We need the cross member that ties the two legs of a driverless pallet stacker together at the foot of its mast. Measure x rearward from the fork face, y from the centre plane and z from the floor. The legs' inner faces are at y = ±128, from z = 20 to 70. The housing's front wall has its face at x = 200. The fork carriage comes down to x = 50, so stay behind 55, and keep at least 15 off the floor.

With the rated load up, the mast tries to roll each leg about its length with up to 2.5 kN·m, in opposite senses, and this part has to resist it. On top, at z = 70, stand a scanner bracket (foot 64 wide, x = 140 to 145) and a height sensor held by M6 screws at x, y = 120, 64 and 167, 112. Indoor use, 300 a year.

The two rolling moments bend the member evenly along its whole length, so depth is what counts, and the legs allow 50 mm of it. I take S355 rectangular tube, 140 x 50 with an 8 mm wall. Its section modulus is about 40,000 mm³, so 2.5 kN·m gives 62 MPa. A flat bar of the same weight would be 19 mm thick and see about 290 MPa.

Sawn to 256 mm, it fits between the legs, and its ends are welded to them. It runs from x = 60 to 200, which leaves 10 mm to the carriage and puts its back against the housing wall for another weld. The end welds have to pass on the 2.5 kN·m, but top and bottom lie flush with the legs, where a fillet has no seat, and a weld on square ends would reach only about 3 mm deep. So the top and bottom edges of both ends are bevelled 7 mm at 45 degrees, to a 1 mm land, and the weld reaches through the whole 8 mm wall. The bevel begins 9 mm from the middle of the sensor's outer screw, so the top welds are ground flush to let the sensor sit flat. The flat top is level with the legs and carries the scanner bracket. The sensor's two M6 holes go through the top wall only, whose 8 mm is enough thread. Then it is powder coated with the chassis.

The part in CadQuery (millimetres):

```python
"""Base beam, between the legs. The origin is the beam's middle, at x = 130, y = 0, z = 45 on the truck."""

import cadquery as cq

BASE_LOW, BASE_TOP = 20, 70
BEAM_X, BEAM_W, BEAM_WALL, BEAM_R = 130, 140, 8, 10
TRACK = 195  # centre plane to the middle of a leg and of its fork
LEG_INSIDE = 94
LEG_BAR_T = 20
LEG_HALF = LEG_INSIDE / 2 + LEG_BAR_T
BEAM_HALF = TRACK - LEG_HALF
BEVEL = BEAM_WALL - 1  # for the end welds; leaves a land of 1
WIRE_SCREWS = [(120, 64), (167, 112)]


def beam_tube():
    h = BASE_TOP - BASE_LOW
    outside = cq.Workplane().box(BEAM_W, 2 * BEAM_HALF, h).edges("|Y").fillet(BEAM_R)
    inside = (
        cq.Workplane()
        .box(BEAM_W - 2 * BEAM_WALL, 2 * BEAM_HALF, h - 2 * BEAM_WALL)
        .edges("|Y")
        .fillet(BEAM_R - BEAM_WALL)
    )
    return outside.cut(inside)


top = (BASE_TOP - BASE_LOW) / 2

# bevels along the top and bottom edges of both ends
bevels = (
    cq.Workplane("YZ")
    .rarray(2 * BEAM_HALF, 2 * top, 2, 2)
    .polygon(4, 2 * BEVEL)
    .extrude(BEAM_W / 2, both=True)
)

# for the height encoder
screw_holes = (
    cq.Workplane("XY", origin=(0, 0, top))
    .pushPoints([(x - BEAM_X, y) for x, y in WIRE_SCREWS])
    .circle(6 / 2)
    .extrude(-BEAM_WALL)
)

result = beam_tube().cut(bevels).cut(screw_holes)
```
